- Job: the top of a sprung post. A rubber socket in a mower's floating shell snaps on to its ball.
- Datum: the ball's centre; heights count downward.
- Socket: made for a 12 mm ball. Its mouth is 10 mm across at 3.5, and it covers everything down to 6.5. The post leans up to 21° in it.
- Spring: 10 mm inside, its top end at 16. The head must press into it by hand and stay.
- Boot: a groove 16.1 mm across, from 13 to 15.8, with a 13.2 mm lip above it, has to hold on to the head. The boot's top is at 11.5.
- The boot's volume changes as the post moves, so air must get in and out but rain must not.
- Load: up to 27 N, along the post or across it.
- 160,000 a year, outdoors.

One acetal moulding joins spring, boot and socket. Acetal is slippery enough for the rubber to turn on and springy enough to press into the coil.

- The spigot is 10.2 mm thick with a 10.56 mm bead, so the coil opens over it and grips.
- A 17 mm collar sits on the spring's end. It fills the boot's groove and stretches it by 0.9 mm.
- The neck narrows to 7.8 mm under the ball, to leave the socket's mouth room when the post leans. In the last part of the lean it still touches the rubber.
- A core pin leaves a bore right up into the ball, which keeps the wall thin enough to mould without sink marks. At the neck, 27 N across gives 27 × 7 / 42 mm³ = 4.5 MPa; even three times that, beside the air hole, is far below acetal's strength.
- The same bore is the air duct. It opens through a 1.5 mm hole 9 mm below the centre, above the boot and under the socket's shelter.
- The gate is on the spigot's end, where its mark rubs nothing.

The part in CadQuery (millimetres):

```python
"""Ball head. Its origin is the middle of the spring under it. The boot breathes through its bore and a hole in its neck, in the shelter of the socket."""

import math
import cadquery as cq

RIB_DRAFT = 0.6
POST_SPRING_L = 24
POST_GRIP = 7
POST_LEVER = 28
BALL_D = 12
BREATHER_D, BREATHER_Z = 1.5, 19  # the air hole in the ball head's neck


def tan(degrees):
    return math.tan(math.radians(degrees))


def turned(*points):
    """A half section (r, z), revolved about z."""
    return cq.Workplane("XZ").polyline(points).close().revolve(360, (0, 0), (0, 1))


def peg(d, z0, z1, draft):
    """A round boss or core pin of diameter d at z0, which narrows by its draft toward z1."""
    return turned((0, z0), (d / 2, z0), (d / 2 - abs(z1 - z0) * tan(draft), z1), (0, z1))


GRIP = ((5.28, 0), (5.1, 0.8), (5.1, POST_GRIP - 2.8), (5.28, POST_GRIP - 2.2), (5.28, POST_GRIP - 1.8), (4.7, POST_GRIP))  # the spring's coils open over the bead, and grip

seat = POST_SPRING_L / 2
head = turned((0, seat - POST_GRIP - 0.3), *((r, seat - z) for r, z in GRIP[::-1]), (8.5, seat + 0.15), (8.5, seat + 3),
              (5, seat + 3.4), (3.9, POST_LEVER - 7), (3.9, POST_LEVER), (0, POST_LEVER))
ball = cq.Workplane("XY", origin=(0, 0, POST_LEVER)).sphere(BALL_D / 2)
breather = cq.Workplane("YZ", origin=(0, 0, BREATHER_Z)).circle(BREATHER_D / 2).extrude(BALL_D / 2)

result = head.union(ball).cut(peg(4.9, 0, POST_LEVER + 3.5, RIB_DRAFT)).cut(breather)
```
